- Closes one arm of a quadcopter from below, carries its foot, supports its motor and lights the arm.
- Datum: motor axis and floor; x outward, mm.
- Arm underside: z 20 up to x -29.25, then a 52 radius arc down to z 13.4 at a round pod of 5 radius. Two 0.7 leads run above it at y ±1.4, and rise through the floor opening at x -29.55.
- Catches on the pod: x -2.6, 1.4 wide, out to y ±6.05, flat tops z 15.6.
- Motor: 7 can, bottom z 15; leads leave 1.4 from its axis, at any angle.
- Amber LED facing down at x -32.55, under a board at z 25.2. Floor opening below it: x -33.75 to -28.25, 3.7 wide.
- Arm-top window: 6.3 x 1.8 at x -17.3, z 22; the arm's top falls outward at 15°.
- Battery box leaves 1.25 under z 20 at the inner end.
- Rubber foot: top z 9.4, 2.3 neck 2 long, then a 3.3 groove; stud room to z 5.4.
- 1 m drop: 0.1 J a foot.
- 400,000 a year.

Light has to travel through the same piece that takes the landing, which points to translucent polycarbonate, injection moulded. A guide rises through the floor opening to 0.9 mm below the board. Its underside slopes at 45°, steeper than polycarbonate's critical angle of 39°, so it turns the light into the strip. A fin then carries light up through the arm's window.

The strip is 5.8 mm wide and 1.05 mm thick and follows the arm's curve. Its inner end is trapped by the battery box. At the pod, two loops spread about 0.5 mm each and snap over the catches with 0.2 mm of play; their windows need two slides in the mould, which also shape the neck of the foot's stud.

A cup under the pod holds two ledges against the motor's rim. They start 2.4 mm from the axis, outside the leads however the motor is turned. Below, a 2.6 mm stud with a 3.3 mm barb stretches the foot's neck and holds it.

The model, in CadQuery:

```python
"""Arm cover."""

import cadquery as cq
from math import cos, radians, sqrt, tan

MOTOR_PITCH = 64
REACH = MOTOR_PITCH / sqrt(2)
PLAY = 0.2  # between mouldings that latch or trap one another
MOTOR_L = 20
MOTOR_TOP = 35
MOTOR_BOTTOM = MOTOR_TOP - MOTOR_L
POD_BOTTOM = 13.4
POD_R = (5, 4.75, 4.6)  # the pod's radii from bottom to top; the cover uses only the first
CATCH_X = -2.6
CATCH_W = 1.4
CATCH_Z = (14.2, 15.6)
ARM_ROOT = 17  # from the middle
ARM_TOP_AT_POD, ARM_FALL = 17.5, 15
BELLY_Z, BELLY_FLAT, BELLY_R = 20, 16, 52  # the underside is flat so far from the middle, then an arc
WINDOW_X, WINDOW_L, WINDOW_W = -17.3, 6.3, 1.8
BODY_TOP = 24.8
COVER_T, COVER_W = 1.05, 5.8
CUP_BOTTOM, CUP_FOOT_R = 9.4, 3.6
LOOP_Y, LOOP_T, LOOP_W, LOOP_BOTTOM, LOOP_TOP = 5.5, 1.1, 3.8, 10.9, 17
LEDGE_Y, LEDGE_W = (2.4, 3.4), 1.8  # outside the leads, however the can is turned
STUD_D, STUD_L, STUD_BARB_D, STUD_NECK_L = 2.6, 4, 3.3, 2
LED_AT = 12.7  # from the middle, under the board
GUIDE_T, GUIDE_HEAD, GUIDE_TOP, GUIDE_SLOPE = 1.4, 1.6, 24.3, 45  # light guide from the LED down into the cover
FIN_EDGE = 0.35


def arm_top(x):
    return ARM_TOP_AT_POD - x * tan(radians(ARM_FALL))


def belly_arc(drop=0):
    """Start, middle and end of the underside's arc along the arm, or of a skin of thickness drop on it."""
    radius, centre = BELLY_R - drop, BELLY_Z - BELLY_R
    run = sqrt(radius**2 - (POD_BOTTOM - drop - centre) ** 2)
    return [(BELLY_FLAT - REACH + x, centre + sqrt(radius**2 - x**2)) for x in (0, run / 2, run)]


def cup_room():
    return (
        cq.Workplane("XZ")
        .polyline([
            (0, CUP_BOTTOM + COVER_T),
            (CUP_FOOT_R - 0.7, CUP_BOTTOM + COVER_T),
            (POD_R[0] - COVER_T - 0.1, LOOP_BOTTOM + 1),
            (POD_R[0] - COVER_T, POD_BOTTOM + 1),
            (0, POD_BOTTOM + 1),
        ])
        .close()
        .revolve(360, (0, 0, 0), (0, 1, 0))
    )


def loop_windows():
    return (
        cq.Workplane("XY", origin=(CATCH_X, 0, LOOP_BOTTOM + COVER_T))
        .pushPoints([(0, side * (LOOP_Y + LOOP_T / 2)) for side in (1, -1)])
        .rect(CATCH_W + 0.3, LOOP_T)
        .extrude(CATCH_Z[1] + PLAY - LOOP_BOTTOM - COVER_T)
    )


def make_arm_cover():
    # strip that shuts the wire channel
    under, over = belly_arc(), belly_arc(COVER_T)
    strip = (
        cq.Workplane("XZ")
        .moveTo(*under[0])
        .threePointArc(under[1], under[2])
        .lineTo(-2, POD_BOTTOM)
        .lineTo(-2, POD_BOTTOM - COVER_T)
        .lineTo(*over[2])
        .threePointArc(over[1], over[0])
        .close()
        .extrude(COVER_W / 2, both=True)
    )

    # cup under the pod, and the barbed stud for the foot
    tip, barb = CUP_BOTTOM - STUD_L, CUP_BOTTOM - STUD_NECK_L
    cup = (
        cq.Workplane("XZ")
        .polyline([
            (0, tip),
            (STUD_D / 2 - 0.45, tip),
            (STUD_BARB_D / 2, barb - 0.4),
            (STUD_BARB_D / 2, barb),
            (STUD_D / 2, barb),
            (STUD_D / 2, CUP_BOTTOM),
            (CUP_FOOT_R, CUP_BOTTOM),
            (POD_R[0] - 0.05, LOOP_BOTTOM + 0.6),
            (POD_R[0], POD_BOTTOM),
            (0, POD_BOTTOM),
        ])
        .close()
        .revolve(360, (0, 0, 0), (0, 1, 0))
    )

    # snap loops on their brackets
    inner, outer = LOOP_Y, LOOP_Y + LOOP_T
    loops = (
        cq.Workplane("YZ", origin=(CATCH_X, 0, 0))
        .polyline([
            (0, LOOP_BOTTOM),
            (outer - 0.9, LOOP_BOTTOM),
            (outer, LOOP_BOTTOM + COVER_T),
            (outer - 0.05, LOOP_TOP),
            (inner + 0.05, LOOP_TOP),
            (inner, LOOP_BOTTOM + COVER_T),
            (COVER_W / 2, LOOP_BOTTOM + COVER_T),
            (COVER_W / 2, POD_BOTTOM),
            (0, POD_BOTTOM),
        ])
        .close()
        .extrude(LOOP_W / 2, both=True)
        .mirror("XZ", union=True)
    )

    # ledges under the motor's rim
    ledge = (
        cq.Workplane("YZ")
        .polyline([
            (LEDGE_Y[0] - 0.05, CUP_BOTTOM + 0.6),
            (LEDGE_Y[1], CUP_BOTTOM + 0.6),
            (POD_R[0] - 0.6, LOOP_BOTTOM + 1),
            (POD_R[0] - 0.6, POD_BOTTOM),
            (LEDGE_Y[1] + 0.1, POD_BOTTOM),
            (LEDGE_Y[1] + 0.05, MOTOR_BOTTOM),
            (LEDGE_Y[0], MOTOR_BOTTOM),
        ])
        .close()
        .extrude(LEDGE_W / 2, both=True)
    )

    return (
        strip.union(cup)
        .union(loops)
        .cut(loop_windows())
        .cut(cup_room())
        .union(ledge)
        .union(ledge.mirror("XZ"))
        .union(light_fin())
        .union(light_guide())
    )


def guide_underside():
    """x and z of the light guide's sloping underside, at the strip's end and under its head."""
    foot, head = (BELLY_FLAT - REACH, BELLY_Z - 0.6), LED_AT - GUIDE_HEAD / 2 - REACH
    return foot, (head, foot[1] + (foot[0] - head) * tan(radians(GUIDE_SLOPE)))


def light_guide():
    """It rises through the frame's floor to just under the board's LED, and leads the light into the strip."""
    foot, neck = guide_underside()
    brow = neck[0] + GUIDE_HEAD
    return (
        cq.Workplane("XZ")
        .polyline([
            foot,
            (brow + (GUIDE_TOP - foot[1]) / tan(radians(GUIDE_SLOPE)), foot[1]),
            (brow, GUIDE_TOP),
            (neck[0], GUIDE_TOP),
            neck,
        ])
        .close()
        .extrude(GUIDE_T / 2, both=True)
    )


def light_fin():
    """It carries the strip's light up to the window in the arm's top. Its rounded edge leads it past the leads and into the window."""
    outline = cq.Sketch().rect(WINDOW_L - 0.05, WINDOW_W - 0.05).vertices().fillet(0.65)
    start, end, rise = ARM_ROOT - REACH, -2, 0.2 / cos(radians(ARM_FALL))
    under_top = (
        cq.Workplane("XZ")
        .polyline([(start, 0), (end, 0), (end, arm_top(end) + rise), (start, arm_top(start) + rise)])
        .close()
        .extrude(COVER_W, both=True)
    )
    belly = (
        cq.Workplane("XZ")
        .center(BELLY_FLAT - REACH, BELLY_Z - BELLY_R)
        .circle(BELLY_R - COVER_T / 2)
        .extrude(COVER_W, both=True)
    )
    return (
        cq.Workplane("XY", origin=(WINDOW_X, 0, MOTOR_BOTTOM - 1))
        .placeSketch(outline)
        .extrude(BODY_TOP - MOTOR_BOTTOM + 1, taper=0.7)
        .cut(belly)
        .intersect(under_top)
        .faces(">Z")
        .edges()
        .fillet(FIN_EDGE)
    )


result = make_arm_cover()
```
